Needed: 200 springs a year for a small wooden clothespin. The spring is both the pin's closing force and its fulcrum.

Measured from the pivot axis, in the plane where the two halves meet:
- Each half is 10 mm wide and has a half-round seat; together they form a 5.45 mm bore.
- Each half has an outer notch 16 mm toward the jaws, its floor 4.0 mm from the meeting plane. The spring presses the halves together there. At the flank where the spring's arm comes in, the notch is countersunk at 60° to 4.2 mm across, centred 5.5 mm from the meeting plane, to clear the arm's bend.
- The halves have no other guide sideways.
- Two 1.5 mm wires enter the coil from its ends and must fit inside.
- The pin opens 4.2°.
- The moment must stay between 95 and 190 N·mm from shut to open.
- No wire end may stand out past the flanks. Dry indoor use, 10,000 squeezes.

A torsion spring can be pivot, guide and closing force at once. I use 1.2 mm spring steel coiled to 5.4 mm outside, which fits the seats with 0.05 mm of play and leaves a 3 mm bore for the wires.

Just over 8½ turns give about 2.9 N·mm per degree. Coiled short and wound up 45° when fitted, the spring gives 132 N·mm shut and 144 N·mm open. The nominal bending stress is 144 / 0.170 = 850 MPa. In 1.0 mm wire the same moment would cause about 1,470 MPa.

The coil is 13 mm long, wider than the pin. Each arm therefore runs down a flank with 0.3 mm of clearance and holds the halves in line. It then turns across into its notch and stops 0.5 mm short of the opposite flank. The bend is 1.8 mm inside, 1.5 wire diameters.

Arms and coil are formed in one run, then zinc-plated and baked.

The part in FreeCAD (millimetres):

```python
"""Spring. The coil is the pin's fulcrum; its two like arms cross and press the jaws shut.

Drawn as it sits in the shut pin, wound up 45°. It is coiled 45° short of this, with its arms almost parallel.
"""

from math import asin, atan2, cos, degrees, hypot, radians, sin, sqrt

import FreeCAD as App
import Part
from FreeCAD import Vector

PIN_W = 10
HALF_T = 5.5
NOTCH_X = 27
NOTCH_DEPTH = 1.5
COIL_X = 43
SPRING_D, COIL_R, SPRING_Y, SPRING_BEND = 1.2, 2.1, 5.9, 2.4
COIL_TURNS = 8
END_GAP = 0.5  # from each arm's end to the opposite flank
SPRING_TIP = Vector(NOTCH_X - COIL_X, PIN_W / 2 - END_GAP, HALF_T - NOTCH_DEPTH + SPRING_D / 2)
SPRING_SLOPE = degrees(atan2(SPRING_TIP.z, -SPRING_TIP.x) + asin(COIL_R / hypot(SPRING_TIP.x, SPRING_TIP.z)))
COIL_ANGLE = 360 * COIL_TURNS + 180 + 2 * SPRING_SLOPE
COIL_PITCH = 2 * SPRING_Y * 360 / COIL_ANGLE
FUSE_TOLERANCE = 0.001

slope = radians(SPRING_SLOPE)
near_end = Vector(0, -SPRING_Y, 0)
root = near_end + Vector(-sin(slope), 0, -cos(slope)) * COIL_R
corner = Vector(SPRING_TIP.x, -SPRING_Y, SPRING_TIP.z)
along = (root - corner).normalize()


def wire_section(centre, normal):
    """Round section of the spring wire, its seam facing away from the coil's axis at the root."""
    circle = Part.makeCircle(SPRING_D / 2)
    circle.Placement = App.Placement(centre, App.Rotation(root - near_end, Vector(), normal, "ZXY"))
    return Part.Wire(circle)


def spring_arm_path():
    """From the tip in the upper notch, down the near flank, to the underside of the coil."""
    across = Vector(0, 1, 0)
    bend_start = corner + across * SPRING_BEND
    bend_mid = corner + (along + across) * (SPRING_BEND * (1 - sqrt(0.5)))
    bend_end = corner + along * SPRING_BEND
    return Part.Wire([
        Part.LineSegment(SPRING_TIP, bend_start).toShape(),
        Part.Arc(bend_start, bend_mid, bend_end).toShape(),
        Part.LineSegment(bend_end, root).toShape(),
    ])


def coil_path():
    """Left-handed helix from the near arm's root to the far one's, in COIL_TURNS like pieces."""
    rise = 2 * SPRING_Y / COIL_TURNS
    start = App.Placement(near_end, App.Rotation(root - near_end, Vector(), Vector(0, 1, 0), "ZXY"))
    edges = []
    for i in range(COIL_TURNS):
        piece = Part.makeHelix(COIL_PITCH, rise, COIL_R, 0, True)
        turn = App.Rotation(Vector(0, 0, 1), -i * COIL_ANGLE / COIL_TURNS)
        piece.Placement = start * App.Placement(Vector(0, 0, i * rise), turn)
        edges += piece.Edges
    return Part.Wire(edges)


arm = spring_arm_path().makePipeShell([wire_section(SPRING_TIP, Vector(0, -1, 0))], True, False)
coil = coil_path().makePipeShell([wire_section(root, along)], True, True)
far_arm = arm.rotated(Vector(0, 0, 0), Vector(1, 0, 0), 180)

result = coil.fuse([arm, far_arm], FUSE_TOLERANCE)
Part.show(result)
```
